A coil winder's operator keys in turns with fingers that carry dust and wire clippings. This piece covers the twelve keys and frames the digits. Positions are from the centre of its bed in the panel, right and up.

- Bed: flat over 110.7 x 102.7 mm, 0.3 mm deep.
- Keys: four columns 19 mm apart and three rows 11.5 mm apart, centred at (0, -27.5). Each switch stem stands in a 13 x 9 mm well, 0.2 mm below the bed's floor, and is worked through this piece with about 5 N.
- Digits, 13 mm high, at height 15.5: the winding stage from -39 to -29, the count from -24.7 to 39.5. The two must read as separate numbers.
- Coloured filters, flush with the bed, fill 87 x 26 mm centred at (0, 15.5).
- Nothing may fall into the key wells.
- Quantity: 2,000 a year.

Dust must stay out of the keys, yet a finger has to work them. A film unbroken over them does both: it bends into the well and meets the stem after 0.2 mm, so the keys need no caps or holes.

I take clear polyester, which stands repeated bending, 0.125 mm thick. Twice the thickness would be eight times as stiff in bending. The adhesive on its back is left off 13 x 9 mm over each key, or the film would stick to the stem when it is pressed. In the 0.3 mm bed the film lies 0.175 mm below the panel's face, where nothing catches its edge. At 110 x 102 mm it has 0.35 mm to spare on each side.

The film's printed ground is dark, so the digits need windows. One is 13 mm wide for the stage and one 66 mm for the count, both 20 mm high, with a 2 mm bar between them that separates the numbers. Around the windows the film laps 3 mm over the filters and covers their outer edges.

One stroke of a steel-rule die cuts outline and windows.

A blank dark film would hide the keys: the operator couldn't tell where they are or which is which. Before it is cut, twelve signs are therefore printed on it, each within 13 x 9 mm round its key's centre: the figures 0 to 9 and two commands, placed as the logic board reads its keys. They go on the back of the clear film, with the dark ground printed behind them, so that fingers can't wear them off. The adhesive is screen-printed last, over the print.

The model, in CadQuery:

```python
"""Overlay. Polyester film, unbroken over the keys: a finger bends it onto the switch below.

The origin lies 119 below the centre of the bed, on its floor; x runs right, y up and z toward the operator.
"""

import cadquery as cq

SIDES = (-1, 1)
OVERLAY = (110, 102)
OVERLAY_V = 119
OVERLAY_R = 1.5
OVERLAY_T = 0.125
DISPLAY_W, DISPLAY_H, DISPLAY_V = 81, 20, 134.5
GROUP_W = 13
COUNT_W = 66

# Printed on the back: twelve signs, the dark ground, then the adhesive, which is left off 13 x 9 over each key.
# The keys lie four by three round (0, 91.5), 19 apart in x and 11.5 in y.
overlay = (
    cq.Workplane("XY", origin=(0, OVERLAY_V, 0))
    .rect(*OVERLAY)
    .extrude(OVERLAY_T)
    .edges("|Z")
    .fillet(OVERLAY_R)
)
for side, width in zip(SIDES, (GROUP_W, COUNT_W)):
    window = (
        cq.Workplane("XY", origin=(side * (DISPLAY_W - width) / 2, DISPLAY_V, 0))
        .rect(width, DISPLAY_H)
        .extrude(OVERLAY_T)
        .edges("|Z")
        .fillet(OVERLAY_R)
    )
    overlay = overlay.cut(window)

result = overlay
```
